We need the body of a small indoor tracked robot, 3,000 a year. It carries everything: 1.1 kg of robot and 0.2 kg of payload. Datum is the middle of its top face, x forward, z up.

- Side walls: outer faces at y ±50.
- Drive shafts leave at x -48.5, z -17.5, inside a turning boss of 9.5 mm.
- Gearmotors lie against the side walls inside, with M3 screws at x -28, z -8.75 and -26.25.
- The flipper shaft runs in two flanged bushes, 9 mm outside, at x 48.5, z -17.5.
- The servo's bracket lies under the top. Its two 3 mm dowels, at (-8, 5) and (38.5, 5), set a gear centre distance of 20.5 mm to the flipper shaft.
- The contents fill x -66.3 to 63.5 and 30 mm of height. A 2.5 mm lid closes the box below.
- M3 screws through the top hold two motor blocks at x -51 and -36, y ±26.2, the servo's bracket at (9.5, -16.5) and (29.5, -16.5), and the lid's posts at (58, ±23). Two 2.2 mm screws at (-60, ±5.5) hold the cell holder.
- A rocker switch with a cut-out of 13.5 x 8.5 mm sits in the top at (54.5, -38.25). The customer's controller plugs in through the top at (55, 34.5).
- A set screw of the flipper shaft's gear is reached through the front wall, at y -25, z -14.1.
- A cable tie at x 10.5, z -24.5 holds each motor's leads to its side wall.
- The cell door slides out of the lid under the rear wall; its hooks stand 1.6 mm above the lid.

Customers fix their own boards on top with M3 screws.

The gears depend on how well the bushes sit to the front dowel; the rest is an open box. At 3,000 a year, laser-cut and folded sheet needs no large tool. I take 2.5 mm aluminium 5052, with an inside bend radius of 2.5 mm. Deck and four walls are one piece, 138 x 100 mm, which leaves 133 mm inside for the 130 mm of contents.

Windows and slots are cut flat. Folding scatters the walls, so both bush seats, the motor holes and the front dowel's hole are drilled afterwards in one jig. A drill alone doesn't hold the seats' H7 or the dowel hole's 3.03 mm, so these three are reamed in the same jig. The bush seats then lie in line, at their distance from the dowel. The rear dowel gets a slot of 3.8 x 3.2 mm: it only stops the bracket from turning, and both dowels always go in.

The side walls are 32.5 mm high. The front wall reaches down to 35 mm and guards the edge of the lid. The rear wall ends at 29.5 mm, 3 mm above the lid, so the cell door's hooks pass under it with 1.4 mm to spare. Rows of 3.2 mm slots take the customers' M3 screws.

The part in build123d (millimetres):

```python
"""Chassis. The deck, z = 0 on top, with four walls folded down. Bush seats, the front dowel's hole and the motor holes are drilled after folding."""

import math
from build123d import *

SPAN = 97  # between the axles of a track
AXLE_Z = 30
FLIPPER_ANGLE = 100  # above forward
MID_X = -SPAN / 2
BOX_L, BOX_W, DECK_Z = 138, 100, 47.5
SHEET, BEND_R = 2.5, 2.5
ROOM_H = 30  # between deck and lid
SIDE_H, END_H = SHEET + ROOM_H, 29.5
FRONT_H = SIDE_H + SHEET  # the front wall reaches down to guard the lid's edge
CORNER_GAP = 0.3
M3_CLEAR, M3_WIDE = 3.4, 3.8  # the wide holes take up the scatter of the folded walls
SLOT_L, SLOT_W = 12, 3.2
SLOT_COLUMNS = (-26.5, -11.5, 11.5, 26.5)
SLOT_ROW_Y, SLOT_PITCH, SLOT_ROWS = 16.5, 6, 5  # the outer row keeps one thickness from the bend
CROSS_SLOT_Y, CROSS_SLOT_L = 27, 24
WINDOW_X, WINDOW_L, WINDOW_W, WINDOW_NOTCH_D = 15, 39, 21, 6
WINDOW_HOLES_X, WINDOW_HOLES_Y, WINDOW_HOLE_D = (-14, -8, 38.5), 5, 3
PORT_D, PORT_ARM, SMALL_D, SHORT_SLOT_L = 7, 7.4, 2.5, 4  # a sensor port: one large hole with four small ones round it
FRONT_PORT_X = 50
REAR_PORTS = ((-48, -5.5), (-37.5, 5.5), (-27, -5.5))
SHORT_SLOTS = ((43, 16.5), (42, 30))
CORNER_WINDOW_X, CORNER_WINDOW_Y, CORNER_WINDOW_W, CORNER_WINDOW_L = 55, 30.5, 12.5, 12  # one thickness from both bends
CORNER_SLOT_X, CORNER_SLOT_Y, CORNER_SLOT_W, CORNER_SLOT_L = 38, 37.5, 5, 9.5
POST_X, POST_Y = 58, 23
BLOCK_SCREWS_X = (-51, -36)
HOLDER_SCREW_X, HOLDER_SCREW_Y, HOLDER_SCREW_HOLE = -60, 5.5, 2.5
DOWELS = [(x, WINDOW_HOLES_Y) for x in WINDOW_HOLES_X[1:]]  # two of the small holes locate the servo's bracket
DOWEL_SLIP_D = 3.03
DOWEL_SLOT_L, DOWEL_SLOT_W = 3.8, 3.2  # the rear dowel only keeps the bracket from turning
WALL_PORT_Z, WALL_ROW_PITCH, WALL_SLOT_L, WALL_SLOT_W = 30.5, 7.5, 12, 2.6  # the top row keeps one thickness from the bend
END_SLOTS_Y = (20, 38)
SIDE_PORT_Z, SIDE_SLOTS_X = 29, 18
DRIVE_HOLE_D = 12
KEY_HOLE_D = 5  # in the front wall, for a set screw of the shaft's gear
TIE_X, TIE_Z, TIE_WEB, TIE_SLOT_H = 10.5, 23, 3.4, 3.6  # two slots in each side wall take a cable tie
MOTOR_T = 18.8
MOTOR_HOLES_X = 20.5
MOTOR_HOLES_PITCH = 17.5
MOTOR_Y = BOX_W / 2 - SHEET - MOTOR_T  # its inner face
BLOCK_T = 5
BLOCK_Y = MOTOR_Y - BLOCK_T / 2
SERVO_UP = 10
SPLINE_Z = SERVO_UP + 2
SERVO_Y = -16  # underside of its ears
GEAR_Y = SERVO_Y - SPLINE_Z
GEAR_SCREW_OFF = 3
BUSH_D = 9
BUSH_LEAD_IN = 0.4
SWITCH_CUT_L = 13.5
SWITCH_CUT_W = 8.5
SWITCH_AT = (54.5, SWITCH_CUT_W / 2 - CORNER_WINDOW_Y - CORNER_WINDOW_L)  # on the deck's front right corner, lower than the tracks
DOWN = (Align.CENTER, Align.CENTER, Align.MAX)
SIDES = (-1, 1)  # right, left


def both_sides(x, y):
    return [(x, side * y) for side in SIDES]


def four_corners(x, y):
    return both_sides(-x, y) + both_sides(x, y)


def port_sketch(slotted):
    with BuildSketch() as port:
        Circle(PORT_D / 2)
        with PolarLocations(PORT_ARM, 4):
            SlotOverall(SHORT_SLOT_L, SMALL_D) if slotted else Circle(SMALL_D / 2)
    return port.sketch


GRID_SLOTS = [at for x, y in [(x, SLOT_ROW_Y + k * SLOT_PITCH) for x in SLOT_COLUMNS for k in range(SLOT_ROWS)][1:] for at in both_sides(x, y)]
WINDOW_HOLES = [at for x in WINDOW_HOLES_X for at in both_sides(x, WINDOW_HOLES_Y)]
POSTS = both_sides(POST_X, POST_Y)


def shared_openings(slots, window_x, window_l):
    """Slots, servo window, front sensor port and the posts' holes, which deck and lid have alike."""
    port = port_sketch(True)
    with BuildSketch() as openings:
        with Locations(*slots):
            SlotOverall(SLOT_L, SLOT_W)
        with Locations(*both_sides(0, CROSS_SLOT_Y)):
            SlotOverall(CROSS_SLOT_L, SLOT_W, rotation=90)
        with Locations((window_x, 0)):
            RectangleRounded(window_l, WINDOW_W, 1)
            SlotOverall(window_l + 3, WINDOW_NOTCH_D)
        with Locations((FRONT_PORT_X, 0)):
            add(port)
        with Locations(*POSTS):
            Circle(M3_CLEAR / 2)
    return openings.sketch


def deck_openings():
    shared, port = shared_openings(GRID_SLOTS, WINDOW_X, WINDOW_L), port_sketch(False)
    with BuildSketch() as corner_window:
        Rectangle(CORNER_WINDOW_W, CORNER_WINDOW_L - CORNER_WINDOW_W / 2, align=(Align.CENTER, Align.MIN))
        with Locations((0, CORNER_WINDOW_L - CORNER_WINDOW_W / 2)):
            Circle(CORNER_WINDOW_W / 2)
        Rectangle(2 * CORNER_WINDOW_W, CORNER_WINDOW_L, align=(Align.CENTER, Align.MAX), mode=Mode.SUBTRACT)
        fillet(corner_window.vertices().group_by(Axis.Y)[0], 1)
    with BuildSketch() as openings:
        add(shared)
        with Locations(*[at for at in WINDOW_HOLES if at not in DOWELS]):
            Circle(WINDOW_HOLE_D / 2)
        with Locations(DOWELS[0]):
            SlotOverall(DOWEL_SLOT_L, DOWEL_SLOT_W)
        with Locations(*REAR_PORTS):
            add(port)
        with Locations(*both_sides(-POST_X, POST_Y)):
            Circle(M3_CLEAR / 2)
        with Locations(*[Location((x, y), 0 if y > 0 else 180) for x, y in [*both_sides(-CORNER_WINDOW_X, CORNER_WINDOW_Y), (CORNER_WINDOW_X, CORNER_WINDOW_Y)]]):
            add(corner_window.sketch)
        with Locations(SWITCH_AT):  # cut-out of the 15 x 10.5 rocker switch, 0.2 longer in a thick panel
            RectangleRounded(SWITCH_CUT_L + 0.2, SWITCH_CUT_W, 0.3)
        with Locations(*four_corners(CORNER_SLOT_X, CORNER_SLOT_Y)):
            SlotOverall(CORNER_SLOT_L, CORNER_SLOT_W, rotation=90)
        with Locations(*[at for x, y in SHORT_SLOTS for at in four_corners(x, y)]):
            SlotOverall(SHORT_SLOT_L + 1, SMALL_D)
        with Locations(*[at for x in BLOCK_SCREWS_X for at in four_corners(x, BLOCK_Y)]):
            Circle(M3_WIDE / 2)
        with Locations(*both_sides(HOLDER_SCREW_X, HOLDER_SCREW_Y)):
            Circle(HOLDER_SCREW_HOLE / 2)
    return openings.sketch


GEAR_SCREW_Y = GEAR_Y + GEAR_SCREW_OFF
KEY_HOLE_Z = AXLE_Z + (MID_X + (BOX_L - SHEET) / 2) * math.tan(math.radians(FLIPPER_ANGLE - 90))


def end_wall_openings(front):
    port = port_sketch(True)
    inner, outer = END_SLOTS_Y
    slots = [*four_corners(inner, WALL_ROW_PITCH), *four_corners(outer, WALL_ROW_PITCH), (-outer, 0), (outer, 0)]
    holes = [(-inner, 0), (inner, 0)]
    with BuildSketch() as openings:
        if front:  # the key's hole takes the place of a slot and a small hole
            slots.remove((-inner, WALL_ROW_PITCH))
            holes.remove((-inner, 0))
            with Locations((GEAR_SCREW_Y, KEY_HOLE_Z - DECK_Z)):
                Circle(KEY_HOLE_D / 2)
        with Locations((0, WALL_PORT_Z - DECK_Z)):
            add(port)
            with Locations(*slots):
                SlotOverall(WALL_SLOT_L, WALL_SLOT_W)
            with Locations(*holes):
                Circle(WINDOW_HOLE_D / 2)
    return openings.sketch


def side_wall_openings():
    port = port_sketch(True)
    with BuildSketch() as openings:
        with Locations((0, SIDE_PORT_Z - DECK_Z)):
            add(port)
            with Locations((0, WALL_ROW_PITCH / 2)), GridLocations(2 * SIDE_SLOTS_X, WALL_ROW_PITCH, 2, 2):
                SlotOverall(WALL_SLOT_L - 2, WALL_SLOT_W)
        with Locations((TIE_X, TIE_Z - DECK_Z)), GridLocations(TIE_WEB + WALL_SLOT_W, 0, 2, 1):
            RectangleRounded(WALL_SLOT_W, TIE_SLOT_H, 0.5)
        with Locations((MID_X, AXLE_Z - DECK_Z)):
            Circle(DRIVE_HOLE_D / 2)
    return openings.sketch


def channel(plane, width, height):
    """The section of the deck with two opposite walls."""
    with BuildSketch(plane) as section:
        with Locations((0, -height)):
            RectangleRounded(width, 2 * height, BEND_R + SHEET)
            RectangleRounded(width - 2 * SHEET, 2 * (height - SHEET), BEND_R, mode=Mode.SUBTRACT)
        Rectangle(width, height, align=(Align.CENTER, Align.MAX), mode=Mode.INTERSECT)
    return section.sketch


MOTOR_SCREWS = [(MID_X + MOTOR_HOLES_X, AXLE_Z + side * MOTOR_HOLES_PITCH / 2 - DECK_Z) for side in SIDES]
drilled = True

bend = BEND_R + SHEET
sides, ends = channel(Plane.YZ, BOX_W, SIDE_H), channel(Plane.XZ, BOX_L, END_H)
deck, side, rear, front = deck_openings(), side_wall_openings(), end_wall_openings(False), end_wall_openings(True)
with BuildPart() as chassis:
    extrude(sides, amount=BOX_L / 2 - bend, both=True)
    extrude(ends, amount=BOX_W / 2 - bend, both=True)
    with Locations(*[(0, s * (BOX_W - SHEET) / 2, -bend) for s in SIDES]):  # the walls run on into the corners
        Box(BOX_L - 2 * (SHEET + CORNER_GAP), SHEET, SIDE_H - bend, align=DOWN)
    for end, height in ((-1, END_H), (1, FRONT_H)):
        with Locations((end * (BOX_L - SHEET) / 2, 0, -bend)):
            Box(SHEET, BOX_W, height - bend, align=DOWN)
    extrude(deck, amount=SHEET, dir=(0, 0, -1), mode=Mode.SUBTRACT)
    extrude(Plane.XZ * side, amount=BOX_W / 2, both=True, mode=Mode.SUBTRACT)
    extrude(Plane.YZ * rear, amount=BOX_L / 2, dir=(-1, 0, 0), mode=Mode.SUBTRACT)
    extrude(Plane.YZ * front, amount=BOX_L / 2, dir=(1, 0, 0), mode=Mode.SUBTRACT)
    if drilled:
        with BuildSketch(Plane.XZ):
            with Locations(*MOTOR_SCREWS):
                Circle(M3_CLEAR / 2)
        extrude(amount=BOX_W / 2, both=True, mode=Mode.SUBTRACT)
        with Locations(*[Location((-MID_X, s * BOX_W / 2, AXLE_Z - DECK_Z), (-90 * s, 0, 0)) for s in SIDES]):
            CounterSinkHole(BUSH_D / 2, BUSH_D / 2 + BUSH_LEAD_IN, SHEET, counter_sink_angle=90)  # H7 seat of the flanged bush
        with Locations(DOWELS[1]):
            Hole(DOWEL_SLIP_D / 2, SHEET)

result = chassis.part
```
